This worm sits on the end of a motor shaft and drives a bronze wheel at 17:1. Distances run from the front face of the motor's ball bearing.

- Shaft: 4 mm h6, hardened, standing out 12.4 mm.
- Bearing: the worm must rest on the inner ring only, 6.4 mm across. It reaches the ring through an 8.5 mm hole in a 1 mm wall directly in front of the bearing.
- Wheel: 17 teeth, normal module 0.7, 20° pressure angle, right-handed; its middle is at 7.38 mm and its axis 10.07 mm from the shaft's.
- Another gear passes 5.1 mm from the shaft axis.
- Up to 8,000 rpm and 0.134 N m, with 170 N thrust either way.
- The wheel must not drive the worm at rest, where friction is about 0.1.
- The shop cannot grind threads.
- 60,000 a year.

Single-start gives 17:1 with this wheel, and an 8.2 mm pitch diameter fills the centre distance. The lead angle is 4.9°, which locks above a friction of 0.08. The tip diameter of 9.6 mm leaves 0.3 mm to the passing gear.

The wheel is bronze, so the worm is the hard partner: 42CrMo4, turned, thread cut, hardened and polished. Unground threads move in hardening, so the thread is thinned by 0.06 mm. The threaded length is 9 mm, about four pitches, which keeps its chamfered ends out of the mesh.

A 6 mm hub passes the wall and stops on the inner ring. The bore is ground to 3.98 H6 over only 5 mm at the tip, and relieved to 4.1 mm behind. A full-length fit would need over twice the press force. At the loosest, 0.004 mm tight, it holds about 63 MPa x 63 mm² x 0.08 = 317 N. The thrust and the torque's 67 N at the bore together make 183 N, so the margin is 1.7.

CAD program (build123d, mm):

```python
"""Worm. One start, right-handed, hardened and polished. It grips the shaft at its tip; the rest of the bore is relieved.
z runs from the worm's tip toward the bearing, whose front face lies at WORM_TOP, 11.88."""

from math import acos, asin, cos, degrees, pi, radians, sin, tan
from build123d import *

LEAD_IN = 0.3
MODULE, WORM_MODULE, PRESSURE_ANGLE = 0.6, 0.7, 20
WORM_BACKLASH = 0.06  # off the worm's thread, which is hardened unground and is placed by the motor's drawn housing
WORM_STARTS, WHEEL_TEETH, PINION_TEETH, IDLER_TEETH, UPPER_TEETH, OUTPUT_TEETH = 1, 17, 21, 21, 28, 28
WORM_PITCH_D, WORM_L, WORM_CHAMFER = 8.2, 9, 0.8  # a lead angle of 4.9 degrees, which locks itself
WORM_D, WORM_ROOT_D = WORM_PITCH_D + 2 * WORM_MODULE, WORM_PITCH_D - 2.5 * WORM_MODULE
LEAD_ANGLE = degrees(asin(WORM_STARTS * WORM_MODULE / WORM_PITCH_D))
WORM_PITCH = pi * WORM_MODULE / cos(radians(LEAD_ANGLE))
WORM_LEAD = WORM_STARTS * WORM_PITCH
WORM_GAP = WORM_PITCH / 2 + WORM_BACKLASH - 2.5 * WORM_MODULE * tan(radians(PRESSURE_ANGLE))
WHEEL_PITCH_D = WHEEL_TEETH * WORM_PITCH / pi
OUTPUT_AT = (0, 39)
FIRST_CENTRES, SECOND_CENTRES = MODULE * (PINION_TEETH + IDLER_TEETH) / 2, MODULE * (UPPER_TEETH + OUTPUT_TEETH) / 2
WORM_CENTRES = (WORM_PITCH_D + WHEEL_PITCH_D) / 2
TRAIN_ANGLE = degrees(acos(WORM_CENTRES / (FIRST_CENTRES + SECOND_CENTRES)))
IDLER_AT, WHEEL_AT = [(-d * cos(radians(TRAIN_ANGLE)), OUTPUT_AT[1] - d * sin(radians(TRAIN_ANGLE))) for d in (SECOND_CENTRES, FIRST_CENTRES + SECOND_CENTRES)]
CAN_T = 1
PILOT_H = 5
BEARING_BORE = 4
BEARING_Z = CAN_T - PILOT_H
WORM_BORE, WORM_GRIP, WORM_RELIEF, WORM_HUB_D = BEARING_BORE - 0.02, 5, 4.1, 6  # a short press fit, ground H6 on the h6 shaft, which carries torque and thrust
WORM_Z = -WHEEL_AT[1] - WORM_L / 2
WORM_TOP = BEARING_Z - WORM_Z  # its hub stops on the bearing's inner ring
LOW = (Align.CENTER, Align.CENTER, Align.MIN)
HIGH = (Align.CENTER, Align.CENTER, Align.MAX)


def outline(points, plane=Plane.XZ):
    """A closed outline; a third number rounds that corner."""
    with BuildSketch(plane) as sketch:
        with BuildLine():
            Polyline(*[p[:2] for p in points], close=True)
        make_face()
        for p in points:
            if len(p) > 2:
                fillet(sketch.vertices().sort_by_distance(p[:2])[0], p[2])
    return sketch.sketch


def drilled(d, depth, angle=118):
    """A blind hole down from z = 0, with the drill's point under its full depth."""
    with BuildPart() as hole:
        revolve(outline([(0, 0), (d / 2, 0), (d / 2, -depth), (0, -depth - d / 2 / tan(radians(angle / 2)))]), Axis.Z)
    return hole.part


def mouth(d, size=LEAD_IN):
    """The 45 degree lead-in of a hole that goes down from z = 0."""
    with BuildPart() as cone:
        Cone(d / 2 - size, d / 2 + size, 2 * size, align=HIGH)
    return cone.part


outer, root = WORM_D / 2 + 0.1, WORM_ROOT_D / 2
flare = WORM_GAP / 2 + (outer - root) * tan(radians(PRESSURE_ANGLE))
path = Edge.make_helix(WORM_LEAD, WORM_LEAD, WORM_PITCH_D / 2)
with BuildPart() as groove:
    sweep(outline([(root, -WORM_GAP / 2), (outer, -flare), (outer, flare), (root, WORM_GAP / 2)]), path, is_frenet=True)
with BuildPart() as worm:
    Cylinder(WORM_D / 2, WORM_L, align=LOW)
    chamfer(worm.edges().filter_by(GeomType.CIRCLE), WORM_CHAMFER)
    for k in range(-3, 3):
        with Locations((0, 0, WORM_L / 2 + k * WORM_PITCH)):
            add(groove.part, mode=Mode.SUBTRACT)
    with Locations((0, 0, WORM_L)):
        Cylinder(WORM_HUB_D / 2, WORM_TOP - WORM_L, align=LOW)
    Hole(WORM_BORE / 2)
    with Locations((0, 0, WORM_TOP)):
        add(drilled(WORM_RELIEF, WORM_TOP - WORM_GRIP), mode=Mode.SUBTRACT)
        add(mouth(WORM_RELIEF), mode=Mode.SUBTRACT)

result = worm.part
```
